On the side of a robot's wrist, a toothed belt runs dry between two pulleys. It needs a cover against chips, coolant mist and fingers.

Sizes are from the first pulley's axis and the machined face that the cover stands on.

- Face: 149 mm round about the first pulley, continuing 114 mm wide to 180 mm
- Second pulley at 140 mm; both have 58 mm flanges, up to 33.5 mm high, and a screw head on the second one's axis reaches 36 mm
- Motor plate under the second pulley: 62 × 96 mm, 8 mm thick, shifting 2 mm either way to tension the belt
- M4 threads: three at radius 66 mm (100°, 180° and 260° from the line to the second pulley), two at 94 mm along and 47 mm to either side
- Removable for belt changes
- 60 a year

Sixty covers a year don't carry a mould, so I print it in PA12, which stands knocks and coolant. Printing also lets screw wells and shell be one piece.

The outline follows the face: 146 round about the first pulley, then 110 wide out to 179. Walls are 3. The height is 40, which leaves 3.5 over the highest pulley flange and 1 over the screw head. Inside, the motor plate has 4 at each side, and 3 at the end even when it is shifted fully outward.

Screws through the full height would be long and would squeeze the shell. Instead each M4 × 16 sits at the bottom of a well 8.5 wide, on 8 mm of solid nylon. The wells stand in pillars 14 across, clear of belt and motor plate. The top edge is rounded 7, so the moving wrist has no sharp rim. The flat open edge closes on liquid gasket.

The model, in CadQuery:

```python
"""Belt cover."""

import math
import cadquery as cq


def polar(radius, degrees):
    return radius * math.cos(math.radians(degrees)), radius * math.sin(math.radians(degrees))


CLEARANCE = 4.5
COUNTERBORE = 8
HOOD_WALL = 3
FORK_END = 180
FORK_D = 149
BELT_COVER = (110, 40)
BELT_COVER_SCREWS = [polar(66, 100), polar(66, 180), polar(66, 260), (94, 47), (94, -47)]
GRIP = 8


def rods(places, d, zs):
    return cq.Workplane("XY", origin=(0, 0, zs[0])).pushPoints(places).circle(d / 2).extrude(zs[1] - zs[0])


def cover_with_wells(outer, room, screws):
    """A printed shell whose screws sit in wells."""
    hollow = room.cut(rods(screws, COUNTERBORE + 6, (-2, GRIP + BELT_COVER[1])))
    return (
        outer.cut(hollow)
        .cut(rods(screws, COUNTERBORE + 0.5, (GRIP, GRIP + BELT_COVER[1])))
        .cut(rods(screws, CLEARANCE + 0.3, (-1, GRIP)))
    )


def shell(wall):
    base = cq.Workplane("XY", origin=(0, 0, -wall))
    block = (
        base.box(FORK_END - 1 - wall, BELT_COVER[0] - 2 * wall, BELT_COVER[1], centered=(False, True, False))
        .edges("|Z")
        .fillet(9 - wall)
    )
    return (
        base.circle((FORK_D - 3 - 2 * wall) / 2)
        .extrude(BELT_COVER[1])
        .union(block)
        .faces(">Z")
        .edges()
        .fillet(7 - wall)
    )


result = cover_with_wells(shell(0), shell(HOOD_WALL), BELT_COVER_SCREWS)
```
